A rack power bar is assembled through its open front, and this cover then closes it. Measure from the middle of the finished front face: x across, y back, z up, in mm.

Requirements:
- Cover the case's full width, x ±223, with a blank front.
- Slide over the case's two lips, whose outer faces lie at z ±20.35 from y 10 back to the seam at y 25. Behind the seam the case is 43.6 high, and the cover must be level with it.
- Fasten to M3 threads in the lips at x -75 and 106, y 16.5, top and bottom.
- The rack allows 44.45 of height, screws included.
- An M4 earth stud will be welded inside at x 180, z 0, and must not show.
- The case's end walls reach forward to y 2.5.
- Indoor use; hands and tools will knock it. 20,000 a year.

A plain U does the whole job: one front panel and two flanges 25 deep. It is 1.2 galvanised steel, which takes the stud weld and leaves the inner faces at z ±20.6. That is 0.25 clear of each lip, enough for two coats of powder and the scatter of the bends.

Only 0.85 of the rack's height is left over, so the four screws must be flush. A head of 5 on an M3 screw sinks 1.0 and stays within the sheet. The holes are 3.4, which lets the cover find the threads.

The ends stay open, since the case has its own end walls. That keeps the part to two bends of 1.0 inside radius, and a progressive die makes it complete from coil. It is then powder coated, with the stud's place masked.

The part in OpenSCAD (millimetres):

```openscad
// Front shell.

$fn = 96;

WIDTH = 446;
HEIGHT = 43.6;
SHEET = 1.2;
BEND = 1.0;
SEAM = 25;
SCREW_X = [-75, 106];  // the same two screws underneath
SCREW_Y = 16.5;
M3_HEAD = 5;  // small-head case screws
M3_CLEAR = 3.4;
TOP = HEIGHT / 2;
eps = 0.01;

// Area from front to back, with its two front corners rounded
module rounded_front(front, back, top, r) {
    hull() {
        for (side = [1, -1])
            translate([front + r, side * (top - r)])
                circle(r = r);
        translate([front + r, -top])
            square([back - front - r, 2 * top]);
    }
}

module front_line() {
    difference() {
        rounded_front(0, SEAM, TOP, BEND + SHEET);
        // inside of the bends
        rounded_front(SHEET, SEAM + 1, TOP - SHEET, BEND);
    }
}

// 90 degree countersunk hole, down from z = 0
module csk_hole() {
    translate([0, 0, -SHEET - eps])
        cylinder(d = M3_CLEAR, h = SHEET + 2 * eps);
    translate([0, 0, -M3_HEAD / 2])
        cylinder(r1 = 0, r2 = M3_HEAD / 2 + eps, h = M3_HEAD / 2 + eps);
}

difference() {
    translate([-WIDTH / 2, 0, 0])
        rotate([90, 0, 90])
            linear_extrude(height = WIDTH)
                front_line();

    for (side = [1, -1], x = SCREW_X)
        translate([x, SCREW_Y, side * TOP])
            rotate([side > 0 ? 0 : 180, 0, 0])
                csk_hole();
}
```
